Inside a telescopic arm, a toothed belt has to be fixed to a flat-faced holder at one point of a straight run. Design the piece that presses it there.

- Belt: AT5, 25 mm wide, pitch 5 mm. Its teeth are 1.2 mm high and 3.6 mm wide at the root. Its back lies on the holder and its teeth face this part.
- One tooth in full mesh may carry 87 N.
- The belt pulls along its length with up to 370 N, in both directions.
- The holder's face is 40 mm along the belt. Across the belt it reaches 21.5 mm from the belt's middle to its free edge, and on the other side at least 22.5 mm, to the part that carries the holder. It has four M4 threads, 25 mm apart along the belt and 34 mm apart across it.
- The belt is endless and must go in from the side, uncut.
- Machines a year: 200, with four of these in each.

Friction alone would depend on how hard the screws are tightened, so the jaw holds the belt by its teeth. It is sawn from 6061-T6 flat bar to 40 × 43 × 8 mm and grooved across. So it is as long as the holder's face, flush with its free edge, and at least 1 mm clear of the part that carries the holder.

The grooves have the belt's 5 mm pitch, are 4 mm wide and 1.3 mm deep. The teeth drop in with 0.1 mm to spare at their tips, and the jaw bears on the belt between them. Seven whole grooves fit in 40 mm, with a half groove at each end. Seven teeth at 87 N carry 609 N against the 370 N needed.

Four 4.5 mm holes match the holder. They pass 2.2 mm outside the belt's edges, so the belt slides in uncut before the screws go in.

The model, in CadQuery:

```python
"""Belt jaw."""

import cadquery as cq


def grid(xs, ys):
    return [(x, y) for x in xs for y in ys]


def row(pitch, count, middle=0):
    return [middle + (k - (count - 1) / 2) * pitch for k in range(count)]


CLEAR = {3: 3.4, 4: 4.5, 5: 5.5, 6: 6.6, 8: 9, 10: 11, 12: 13.5, 20: 22}  # ISO 273 medium
BELT_PITCH = 5
CLAMP_W = 43
GROOVE_W = 4
GROOVE_DEEP = 1.3
CLAMP_ROWS = row(34, 2)
JAW_L = 40
JAW_T = 8
JAW_GROOVES, JAW_SCREWS = row(BELT_PITCH, 9), grid(row(25, 2), CLAMP_ROWS)

jaw = (
    cq.Workplane("XY")
    .rect(JAW_L, CLAMP_W)
    .extrude(-JAW_T)
    .pushPoints(grid(JAW_GROOVES, [0]))
    .rect(GROOVE_W, CLAMP_W)
    .cutBlind(-GROOVE_DEEP)
    .pushPoints(JAW_SCREWS)
    .hole(CLEAR[4])
)

result = jaw
```
